- Job: stiffen the plate that carries a robot's two arms. The plate is aluminium, 8 thick and about 150 wide. From 92 to 158 to each side, three windows leave 48 of that width. It hangs on two gussets near its middle, and the arms stand at its ends.
- Datum: the middle of the plate's top face, on the line between the arms.
- Arm feet: 94 mm flanges, centred 270 to each side.
- Gussets: 20 to 30 to each side. Under each there is a gap 67 wide and 43 high on that line.
- A post's foot begins 40 above the plate.
- Plate threads: M5, 72 and 208 to each side, 14 in front of and behind the line.
- Load: a stretched arm gives 26 N m and 60 N at its foot, forward or sideways.
- It is hidden under a cover. 100 a year.

A stretched arm bends the plate when it points sideways and twists it when it points forward. A closed box resists both, so this is a standard 60 x 40 tube with 2.5 mm walls, sawn to 440 mm. It ends 3 mm short of the arm feet and passes under the gussets.

Its second moment is 123,000 mm4, against 48 x 8³ / 12 = 2,050 for the plate beside its windows. Near the inner screws the moment is 26 + 60 x 0.198 = 38 N m, which gives about 8 MPa with the holes taken out. An open channel, with one upright side missing, would bend little more but twist some three hundred times as far.

Eight M5 screws hold the lower wall to the plate. Above each, a 10 mm hole in the top wall lets screw and driver in. Sawing and drilling in a jig are all the work it needs.

The part in CadQuery (millimetres):

```python
"""Carriage beam, in its place on the robot: the brief's datum lies at (0, -238, 332). x is the robot's left, -y its front, z up."""

import cadquery as cq

TRAY_Z = 324
TRAY_T = 8
BEAM = (60, 40)
BEAM_X = 220
TUBE_WALL = 2.5
TRAY_TOP = TRAY_Z + TRAY_T
ARM_Y = -238
SIDES = (1, -1)
CLEARANCES = {2.5: 2.9, 2.9: 3.4, 3: 3.4, 4: 4.5, 5: 5.5, 6: 6.6}

BEAM_SCREWS = [(x * s, ARM_Y + 14 * e) for s in SIDES for x in (72, 208) for e in SIDES]

part = (
    cq.Workplane("YZ")
    .center(ARM_Y, TRAY_TOP + BEAM[1] / 2)
    .rect(*BEAM)
    .rect(BEAM[0] - 2 * TUBE_WALL, BEAM[1] - 2 * TUBE_WALL)
    .extrude(BEAM_X, both=True)
)

screw_holes = (
    cq.Workplane("XY", origin=(0, 0, TRAY_TOP - 1))
    .pushPoints(BEAM_SCREWS)
    .circle(CLEARANCES[5] / 2)
    .extrude(TUBE_WALL + 2)
)
access_holes = (
    cq.Workplane("XY", origin=(0, 0, TRAY_TOP + TUBE_WALL + 20))
    .pushPoints(BEAM_SCREWS)
    .circle(10 / 2)
    .extrude(BEAM[1] - 20)
)

result = part.cut(screw_holes).cut(access_holes)
```
